In the gritty bath of a parts washer, a mains pump needs a housing on the end wall that keeps parts and hands off, can be earthed and takes a perforated cover. Seen from the bath and measured from the middle of four M4 studs, 124 mm apart across and 146 mm up, with shoulders 3.5 mm off the wall, the pump sits 20 mm left and 45 mm down on a 10 mm seat and stands 68 mm tall; a 17.3 mm wall gland sits 24 mm left and 77 mm up; and the spout's elbow enters from the right, 40 mm down and 61 mm out from the shoulders, with a 13.2 mm shank and a 5 mm peg 15 mm nearer the wall. The tank's floor is 138 mm down, its rim 123 mm up, its rear wall 120 mm left, and the end wall leans out by 1.5° toward the rim; 8,000 are needed a year.

This is a deep tray with holes on three faces, so I draw it from one 0.91 mm sheet, in two stages, and pierce it afterwards. The steel is DC01 in its deep-drawing grade, DC04. Paint protects it, masked at the studs so that their toothed washers earth it.

The tray is 164 x 205 mm and 86 mm deep. Seat, sheet and pump take 79 mm of that, which leaves 7 mm between the intake and the cover. 

A flange carries the cover on three M4 screws. It is 14 mm wide at the sides and foot, for the screws, and 7 mm at the top. Its lower edge stays about 24 mm above the tank's floor, 2.4 mm of it thanks to the wall's lean, clear of settled grit.

The back has a 24 mm hole, about 3 mm clear of the gland all round, so the housing lifts off over it. The elbow's 13.5 mm hole has a 5.3 mm one beside it for its locating peg.

The part in CadQuery (millimetres):

```python
"""Pump housing."""

import cadquery as cq

THIN = 0.91
HOUSING_W, HOUSING_H, HOUSING_R, HOUSING_D, HOUSING_FLANGE, TOP_FLANGE = 164, 205, 20, 86, 14, 7  # the top flange stays below the tank's rim
COVER_W, COVER_H = HOUSING_W + 2 * HOUSING_FLANGE, HOUSING_H + HOUSING_FLANGE + TOP_FLANGE
COVER_R, COVER_Y = HOUSING_R + HOUSING_FLANGE, (TOP_FLANGE - HOUSING_FLANGE) / 2
COVER_SCREWS, SCREW_HOLE = [(-90, 40), (90, 40), (0, -110.5)], 4.8
ELBOW_AT = (99, -40, 61)
ELBOW_HOLE = 13.5
PEG_HOLE = 5.3
PEG_AT = 15
HOUSING_STUDS = (124, 146)
CORD_AT = (-24, 77)
GLAND_ROOM = 24
FLOOR_R, RIM_R = 5, 2.5  # inside the floor's bend, under the flange


def block(length, width, height, corner, at):
    """A rounded rectangle, raised from the point given."""
    return (
        cq.Workplane("XY", origin=at)
        .box(length, width, height, centered=(True, True, False))
        .edges("|Z")
        .fillet(corner)
    )


# the edges where the wall meets the flange
rim = cq.selectors.BoxSelector(
    (-HOUSING_W / 2 - 1, -HOUSING_H / 2 - 1, HOUSING_D - 2 * THIN),
    (HOUSING_W / 2 + 1, HOUSING_H / 2 + 1, HOUSING_D + 1),
    boundingbox=True,
)

flange = block(COVER_W, COVER_H, THIN, COVER_R, (0, COVER_Y, HOUSING_D - THIN))
cavity = (
    block(HOUSING_W - 2 * THIN, HOUSING_H - 2 * THIN, HOUSING_D - THIN, HOUSING_R - THIN, (0, 0, THIN))
    .faces("<Z")
    .edges()
    .fillet(FLOOR_R)
)

housing = (
    block(HOUSING_W, HOUSING_H, HOUSING_D, HOUSING_R, (0, 0, 0))
    .faces("<Z")
    .edges()
    .fillet(FLOOR_R + THIN)
    .union(flange)
    .edges(rim)
    .fillet(RIM_R)
    .cut(cavity)
    .edges(rim)
    .fillet(RIM_R + THIN)
)

# holes in the floor
studs = cq.Workplane("XY").rarray(*HOUSING_STUDS, 2, 2).circle(SCREW_HOLE / 2).extrude(THIN, both=True)
gland = cq.Workplane("XY").moveTo(*CORD_AT).circle(GLAND_ROOM / 2).extrude(THIN, both=True)

# holes in the flange
screws = (
    cq.Workplane("XY", origin=(0, 0, HOUSING_D))
    .pushPoints(COVER_SCREWS)
    .circle(SCREW_HOLE / 2)
    .extrude(THIN, both=True)
)

# holes in the side wall
elbow = (
    cq.Workplane("YZ", origin=(HOUSING_W / 2, 0, 0))
    .moveTo(*ELBOW_AT[1:])
    .circle(ELBOW_HOLE / 2)
    .moveTo(ELBOW_AT[1], ELBOW_AT[2] - PEG_AT)
    .circle(PEG_HOLE / 2)
    .extrude(THIN, both=True)
)

result = housing.cut(studs).cut(gland).cut(screws).cut(elbow)
```
